In a mower's deck lift, a 30 mm square steel tube with 3 mm walls pushes a crank at each end, and this part is the pivot between them. The tube has a 16 mm hole right across it. An M10 bolt runs through the pivot and the 10 mm crank beside it, with a washer on the tube's far side, and must be fully tightened without stopping the motion. The crank turns about 90 degrees against the tube, slowly and only when the cut height is changed. With the machine resting on its deck, up to 4.6 kN can pass through one pivot. There is wet grass and dust and no regular greasing; we need 800 a year.

To let the bolt be tight and the tube free, something longer than the tube's width has to take the clamping. I use a steel sleeve 31 mm long: the bolt squeezes it between crank and washer, and the 30 mm tube keeps 0.5 mm of play on each side.

Its outside is 19.7 mm, for a 20 mm hole. The 0.3 mm of play accepts some coating and dirt, and a lift that moves this seldom doesn't notice it. The tube bears on the sleeve only through its two 3 mm walls, so 4.6 kN gives 4,600 / (2 × 3 × 19.7) = 39 MPa, acceptable for slow, rare turning.

Bending sets that outside. Only the crank holds the sleeve, so 4.6 kN in the middle of the tube, 15.5 mm from the crank, bends it with 71 Nm. A 15.7 mm sleeve, to suit the 16 mm hole, would have an end face 10.5 to 14.7 mm across. On that face the bending is 309 MPa on top of the 325 MPa from a fully tightened M10 bolt of class 8.8 (about 27 kN): some 630 MPa at the edge, where this steel yields at about 400. The end would crush and the bolt lose its grip. At 19.7 mm the end face reaches out to 18.7 mm, and the edge takes 123 + 144 = 267 MPa.

So I ask the tube's designer to open its hole from 16 to 20 mm. The washer must then be 30 mm across, to keep the tube on. Such a washer is 2.5 mm thick, and with it the bolt must be 60 mm long to come right through its lock nut.

The bore is 10.5 mm, loose on the bolt. The sleeve is turned from free-cutting steel bar, with 0.5 mm chamfers outside so that it enters both walls easily, and zinc-plated against rust, as nobody will grease it.

The part in CadQuery (millimetres):

```python
"""Tie bush."""

import cadquery as cq

PIN_PLAY = 0.3
EYE_D, SIDE_PLAY = 20, 0.5  # the hole across the tube, once it is opened from 16, and the tube's play on each side
TIE = 30

TIE_GAP = TIE + 2 * SIDE_PLAY
BUSH_BORE = {10: 10.5, 12: 12.5}

bush = (
    cq.Workplane("XY")
    .circle((EYE_D - PIN_PLAY) / 2)
    .extrude(TIE_GAP)
    .faces("|Z")
    .edges()
    .chamfer(0.5)
    .faces(">Z")
    .workplane()
    .hole(BUSH_BORE[10])
)

result = bush
```
